- Covers the electronics on a drone's deck against rain, and carries a radar with its tower.
- Datum: deck top z = 0, centreline x = 0, nose toward +y.
- M4 threads in the deck at (±108, 198) and (±108, 286).
- Under it: flight controller, 134 x 70 x 24 mm with its feet, centred at (0, 235), and leads toward the nose up to y = 365.
- On it, at z = 40: tower foot, 120 mm square, centred at (0, 295), with M4 screws at ±51 mm both ways; inside that, a 380 g radar with M4 threads at (±20, 295). Camera and radar leads come down in front of and behind the radar.
- Aerials, 50 mm across, stand at (±165, 228). A battery's lid ends at y = 162.
- Sun, rain, hosing, vibration.
- 20,000 a year.

The hood stands in the sun all its life, so I mould it in ASA, as one cup with a 2.5 mm wall. Its rim is 270 mm wide, which leaves 5 mm to each aerial, and runs from y = 166 to 415 with a tapered nose. The flanks lean in by 14°. That sheds water, and still leaves a flat top about 238 mm wide, inside its rounded edges, for the tower's foot.

The four deck screws sit in wells that reach down to the deck. Their heads clamp 2.5 mm of plastic on solid metal, and the wells prop the roof that carries the radar.

The roof has holes for the tower's and the radar's screws, and two slots of 44 x 16 mm for the leads. All of these lie under the tower and its foot, and the screw heads cover the holes in the four wells. That alone stops falling drops, but not water that creeps or is hosed in under the rim, the tower's foot or the screw heads, and water stands in the wells. So I have the hood set on the deck in an unbroken 3 mm bead of neutral-cure silicone, with the same under the tower's foot and under the heads of the hood's and the tower's screws. The silicone must cure before the first hosing, and whoever lifts the hood has to cut the bead and lay a new one. Everything draws upward, without slides.

The model, in CadQuery:

```python
"""Hood. It is set in silicone, which keeps rain out of its joints; the flight controller gives its heat to the deck."""

import math
import cadquery as cq

HOOD_REAR, HOOD_NOSE, HOOD_W, HOOD_H, SHELL_WALL = 166, 416, 270, 40, 2.5
HOOD_SCREWS = [(x, y) for x in (-108, 108) for y in (198, 286)]
TOWER_Y = 295
TOWER_SCREW_XY = 51
RADAR_SCREW_X = 20
DRAFT = 1
CLEAR = {3: 3.4, 4: 4.5, 5: 5.5, 6: 6.6, 8: 9}
SIDES = (1, -1)


def cos(angle):
    return math.cos(math.radians(angle))


def tan(angle):
    return math.tan(math.radians(angle))


def both_sides(half):
    """A whole outline from its right half."""
    return [*half, *[(-x, y) for x, y in reversed(half)]]


def shell(rim, height, draft, edge, wall=SHELL_WALL):
    """A cup that stands on z = 0 and closes at height."""
    outer = (
        cq.Workplane("XY").add(rim).toPending()
        .extrude(height, taper=draft)
        .faces(">Z").edges().fillet(edge)
    )
    inner = (
        cq.Workplane("XY").add(rim.offset2D(-wall / cos(draft))[0]).toPending()
        .extrude(height - wall, taper=draft)
        .faces(">Z").edges().fillet(edge - wall)
    )
    return outer.cut(inner)


def drafted_discs(d, centres, top, foot):
    """Round pads of diameter d at the top, narrowing by the draft down to the foot."""
    height = top - foot
    cone = cq.Solid.makeCone(d / 2 - height * tan(DRAFT), d / 2, height)
    return (
        cq.Workplane("XY", origin=(0, 0, foot))
        .pushPoints(centres)
        .eachpoint(lambda loc: cone.moved(loc))
        .combine()
    )


def screw_wells(body, centres, top, foot, d):
    """Wells that bring screw heads from a shell's top down to the part under it."""
    well = 2 * d + 1.5 + 2 * (top - foot) * tan(DRAFT)
    holes = (
        cq.Workplane("XY", origin=(0, 0, foot))
        .pushPoints(centres).circle(CLEAR[d] / 2).extrude(SHELL_WALL)
    )
    return (
        body.union(drafted_discs(well + 4, centres, top - 1, foot))
        .cut(drafted_discs(well, centres, top, foot + SHELL_WALL))
        .cut(holes)
    )


TOWER_SCREWS = [(u * TOWER_SCREW_XY, v * TOWER_SCREW_XY) for u in SIDES for v in SIDES]
RADAR_SCREWS = [(s * RADAR_SCREW_X, 0) for s in SIDES]

rim = (
    cq.Workplane("XY")
    .polyline(both_sides([(HOOD_W / 2, HOOD_REAR), (HOOD_W / 2, 336), (87, HOOD_NOSE - 1)]))
    .close().extrude(-1)
    .edges("|Z and (not (<Y or >Y))").fillet(40)
    .edges("|Z and (<Y or >Y)").fillet(26)
    .faces(">Z").wires().val()
)

hood = shell(rim, HOOD_H, 14, 8)
hood = screw_wells(hood, HOOD_SCREWS, HOOD_H, 0, 4)

tower = (0, TOWER_Y, HOOD_H - 4)
tower_holes = (
    cq.Workplane("XY", origin=tower)
    .pushPoints(TOWER_SCREWS + RADAR_SCREWS).circle(CLEAR[4] / 2).extrude(4)
)
tower_slots = (
    cq.Workplane("XY", origin=tower)
    .pushPoints([(0, s * 36) for s in SIDES]).rect(44, 16).extrude(4)
    .edges("|Z").fillet(6)
)

result = hood.cut(tower_holes).cut(tower_slots)
```
